In each of a measuring machine's three belt drives, this piece holds the drive shaft's two 6002 bearings (15 x 32 x 9 mm) under a 10 mm thick plate. Measured from the plate's lower face, the bearings' middles lie 1.5 and 37.5 mm down, with a 27 mm spacer between their outer rings. The plate has a recess 38 mm across and 3 mm deep, then a 28 mm hole for the shaft. Above it, 45 mm from the same face, a belt pulls sideways with up to 750 N. An 18 mm nut on the shaft's lower end must stay free to turn, and the tightest of the three places leaves 28.5 mm beside the axis. Volume: 600 a year.

The belt overhangs, so the upper bearing takes 750 x 82.5 / 36 = 1.7 kN. Both bearings must line up, and a turned piece gives that directly: one bore of 31.994 mm, cut in a single chucking, seats both with a light press. It is made of 6061-T6 bar.

A 3 mm lip with a 28 mm opening stops the lower bearing and lets the shaft nut turn. The upper bearing stands 3 mm proud of the mounting face and meets the floor of the plate's recess, so the plate closes the stack without a retaining ring.

The spigot, 37.94 mm across, centres the housing in the 38 mm recess. It is 2.7 mm long and ends 0.3 mm short of the floor, so only the flange seats. That flange is 56 mm across, which just fits the 28.5 mm beside the axis, and 6 mm thick, with four M4 screws on a 47 mm circle. Four 4.5 mm holes, evenly spaced on that circle, let these screws right through the flange; without them nothing would hold the housing to the plate. The barrel is 38 mm across, leaving 3 mm round the bearings.

CAD program (CadQuery, mm):

```python
"""Bearing housing."""

import cadquery as cq

SHAFT_BEARING_D = 32
BEARING_Z, BEARING_GRIP = (-42, -6), 0.006  # on k5 and in M7
HOUSING_D = 38
HOUSING_LIP = 28
HOUSING_FLANGE = 56
HOUSING_PCD = 47
SCREW_HOLE = 4.5  # clears M4
SPIGOT_H = 3
SPIGOT_END = SPIGOT_H - 0.3  # short of the floor of its recess: only the housing's flange seats on the plate

FLANGE_T = 6
SCREW_AT = HOUSING_PCD / 2 / 2 ** 0.5  # from the axis, along x and along y
HOUSING_SEAT = (SHAFT_BEARING_D - BEARING_GRIP) / 2
BEARING_HOUSING = [(HOUSING_LIP / 2, BEARING_Z[0] - 3), (HOUSING_D / 2 - 1, BEARING_Z[0] - 3), (HOUSING_D / 2, BEARING_Z[0] - 2), (HOUSING_D / 2, -FLANGE_T),
                   (HOUSING_FLANGE / 2, -FLANGE_T), (HOUSING_FLANGE / 2, 0), (HOUSING_D / 2 - 0.03, 0), (HOUSING_D / 2 - 0.03, SPIGOT_END - 0.5),
                   (HOUSING_D / 2 - 0.53, SPIGOT_END), (SHAFT_BEARING_D / 2 + 0.4, SPIGOT_END), (HOUSING_SEAT, SPIGOT_END - 0.4), (HOUSING_SEAT, BEARING_Z[0]),
                   (HOUSING_LIP / 2, BEARING_Z[0])]


def make_bearing_housing():
    housing = cq.Workplane("XZ").polyline(BEARING_HOUSING).close().revolve(360, (0, 0), (0, 1))
    screw_holes = (
        cq.Workplane("XY", origin=(0, 0, -FLANGE_T))
        .rarray(2 * SCREW_AT, 2 * SCREW_AT, 2, 2)
        .circle(SCREW_HOLE / 2)
        .extrude(FLANGE_T)
    )
    return housing.cut(screw_holes)


result = make_bearing_housing()
```
